To set a robot's forearm to zero, a fitter slides a 6 mm gauge pin through this block into a hole in the fixed elbow housing.

- The block sits on a flat of the turning ring, 138 mm from the roll axis. The flat is 22 mm long along that axis and 47 mm wide.
- Two M5 threads, 13 mm deep, lie across the flat, 11 mm either side of its middle.
- The pin runs parallel to the roll axis, 155 mm from it, above the middle of the flat.
- It carries no load except a fitter's hand on the pin.
- It stays on the robot in a dusty hall.

Quantity: 400 a year.

The pin's axis must lie 155 − 138 = 17 mm above the flat. A plain block does that, milled from 6061-T6 flat bar; with hardly any load, aluminium is strong enough and quick to cut.

The block is 22 mm long, 40 mm wide and 25 mm high. Its length matches the flat and guides the pin over 22 mm, nearly four times its diameter. Above the hole 5 mm of metal remains.

The hole is reamed in a jig, because its height and squareness decide whether the pin enters the housing. The zero itself hangs on the hole's place across the flat. There the M5 screws have 0.25 mm of play each way in their 5.5 mm holes, which is 0.09° of roll at 155 mm. So the forearm is first brought to its measured zero, the pin is put through block and housing, and only then are the screws tightened. A block that has been loosened is set again in the same way.

The hole passes between the two screws, whose heads sink 6 mm into 10 mm counterbores. That leaves 3.3 mm of wall between each counterbore and the pin's hole. The upright corners have a 3 mm radius.

The model, in build123d:

```python
"""Zero mark. It stands on z = 0, with the origin at the middle of the flat. x runs along the roll axis, which lies 138 below."""

import math
from typing import NamedTuple
from build123d import *

STOCK = 3  # on cast faces that are machined
DOWEL_GRIP = 0.02
SLOT_PLAY, SLOT_ROOM = 0.03, 1  # of a dowel in its slot: across, and at each end
CLEARANCE = {3: 3.4, 4: 4.5, 5: 5.5, 6: 6.6, 8: 9, 10: 11, 12: 13.5, 16: 17.5}
COUNTERBORE = {5: 10, 6: 11, 8: 15, 10: 18, 12: 20, 16: 26}
DRILL_POINT = 118
PAD_CORNER = 9  # left by the cutter that faces pads


def top(z, x=0, y=0):
    return Plane((x, y, z), x_dir=(1, 0, 0), z_dir=(0, 0, 1))


def rear(x, y=0, z=0):
    return Plane((x, y, z), x_dir=(0, 1, 0), z_dir=(1, 0, 0))


def spun(face, angle):
    return Plane(face.origin, x_dir=face.x_dir.rotate(Axis((0, 0, 0), face.z_dir), angle), z_dir=face.z_dir)


def moved(face, u=0, v=0, w=0):
    return Plane(face.from_local_coords((u, v, w)), x_dir=face.x_dir, z_dir=face.z_dir)


def polar(radius, angle, centre=(0, 0)):
    return centre[0] + radius * math.cos(math.radians(angle)), centre[1] + radius * math.sin(math.radians(angle))


def grid(us, vs):
    return tuple((u, v) for u in us for v in vs)


CENTRE = ((0, 0),)


def outline(*corners):
    """A flat face through corners (u, v) or (u, v, radius)."""
    with BuildSketch() as sketch:
        with BuildLine():
            Polyline([corner[:2] for corner in corners], close=True)
        make_face()
        for u, v, *radius in corners:
            if radius:
                fillet(sketch.vertices().sort_by_distance((u, v, 0))[0], radius[0])
    return sketch.sketch


def polar_outline(*corners):
    """A flat face through corners (radius, angle from -x) or (radius, angle, fillet). Sides that run round the origin are arcs."""
    places = [polar(radius, 180 - angle) for radius, angle, *_ in corners]
    with BuildSketch() as sketch:
        with BuildLine():
            for k, (radius, angle, *_) in enumerate(corners):
                last_radius, sweep = corners[k - 1][0], (angle - corners[k - 1][1] + 180) % 360 - 180
                if abs(radius - last_radius) < abs(sweep):
                    ThreePointArc(places[k - 1], polar((radius + last_radius) / 2, 180 - angle + sweep / 2), places[k])
                else:
                    Line(places[k - 1], places[k])
        make_face()
        for place, (_, _, *radius) in zip(places, corners):
            if radius:
                fillet(sketch.vertices().sort_by_distance((*place, 0))[0], radius[0])
    return sketch.sketch


def turned(face, corners, mode=Mode.ADD):
    """Revolves an outline of (radius, height) about the normal of a face."""
    revolve(Plane(face.origin, x_dir=face.x_dir, z_dir=-face.y_dir) * outline(*corners), Axis(face.origin, face.z_dir), mode=mode)


def block(face, length, width, height, radius, mode=Mode.ADD, taper=0):
    with BuildSketch(face) as plan:
        RectangleRounded(length, width, radius)
    extrude(plan.sketch, height, taper=taper, mode=mode)


class Holes(NamedTuple):
    """Like holes in one face, whose normal points out of the metal."""
    face: Plane
    points: tuple
    drill: float
    depth: float
    through: bool = False
    thread: float = 0
    pitch: float = 0
    thread_length: float = 0
    sink: tuple = (0, 0)
    reamed: bool = False

    def profile(self):
        radius, above = self.drill / 2, STOCK + 1
        if self.through:
            radius = max(radius, self.thread / 2)
            end = [(radius, -self.depth), (0, -self.depth)]
        else:
            end = [(radius, -self.depth), (0, -self.depth - radius / math.tan(math.radians(DRILL_POINT / 2)))]
        wide, deep = (self.thread, self.thread_length) if self.thread and not self.through else self.sink
        mouth = [(wide / 2, above), (wide / 2, -deep), (radius, -deep)] if wide > self.drill else [(radius, above)]
        return [(0, above), *mouth, *end]


class Pad(NamedTuple):
    """A machined flat."""
    face: Plane
    length: float
    width: float
    above: float = STOCK + 1


class Channel(NamedTuple):
    """A milled way round the origin of a face, between two walls."""
    face: Plane
    inner: tuple
    outer: tuple
    depth: float


class Slot(NamedTuple):
    """Takes a dowel that only clocks: it fits across, and leaves room along the x of its face."""
    face: Plane
    wide: float
    depth: float


class Dowel(NamedTuple):
    """A pin, and its place round an axis. Here it is the gauge pin, whose hole goes right through the block."""
    size: int
    length: int
    radius: float
    angle: float = 0
    puller: int = 0  # thread in its end, by which it is drawn

    def hole(self, face, wall=0, hand=1):
        """Blind, or through a wall. On the facing piece the angle has the other hand."""
        return Holes(face, (polar(self.radius, hand * self.angle),), self.size, wall or self.length / 2 + 3, bool(wall), reamed=True)

    def seat(self, face):
        """The hole that keeps it."""
        return self.hole(face)._replace(drill=self.size - DOWEL_GRIP, depth=self.length / 2)

    def slot(self, face, wall=0, hand=1, locator=(0, 0)):
        """In place of the hole. It points at the spigot or dowel that locates the piece, and so takes up the scatter of their distance."""
        hole = self.hole(face, wall, hand)
        u, v = hole.points[0]
        return Slot(spun(moved(face, u, v), math.degrees(math.atan2(v - locator[1], u - locator[0]))), self.size + SLOT_PLAY, hole.depth)


GAUGES = {"J1": Dowel(8, 12, 279, 25), "J2": Dowel(8, 12, 198, 129), "J3": Dowel(8, 12, 175, 240), "J4": Dowel(6, 12, 155, 90), "J5": Dowel(6, 12, 101, 55)}


def clear(face, points, size, wall, sink=0):
    return Holes(face, points, CLEARANCE[size], wall, True, sink=(COUNTERBORE[size], sink) if sink else (0, 0))


def machine(features):
    """Cuts a piece's seats, pads and holes from the part in hand."""
    cutters = []
    for feature in features.values():
        with BuildPart() as cutter:
            if isinstance(feature, Pad):
                block(Plane.XY, feature.length, feature.width, feature.above, PAD_CORNER)
            elif isinstance(feature, Slot):
                with BuildSketch(top(-feature.depth)):
                    SlotCenterToCenter(2 * SLOT_ROOM, feature.wide)
                extrude(amount=feature.depth + STOCK + 1)
            elif isinstance(feature, Channel):
                extrude(polar_outline(*feature.outer) - polar_outline(*feature.inner), feature.depth, dir=(0, 0, -1))
            else:
                turned(Plane.XY, feature.profile())
        cutters += [moved(feature.face, u, v).location * cutter.solid() for u, v in getattr(feature, "points", CENTRE)]
    add(cutters, mode=Mode.SUBTRACT)


MARK_FACE = top(138, -346)
MARK, MARK_CORNER, MARK_SCREWS = (22, 40, 25), 3, grid((0,), (-11, 11))
MARK_CUTS = {"screw holes": clear(top(MARK[2]), MARK_SCREWS, 5, MARK[2] + 1, sink=6), "gauge hole": GAUGES["J4"].hole(rear(MARK[0] / 2, 0, -MARK_FACE.origin.Z), MARK[0] + 1)}


def rounded_plan(length, width, radius, centre=(0, 0)):
    with BuildSketch() as plan:
        with Locations(centre):
            RectangleRounded(length, width, radius)
    return plan.sketch


plan = rounded_plan(*MARK[:2], MARK_CORNER)
thick = MARK[2]
cuts = MARK_CUTS

with BuildPart() as part:
    extrude(plan, thick)
    machine(cuts)

result = part.part
```
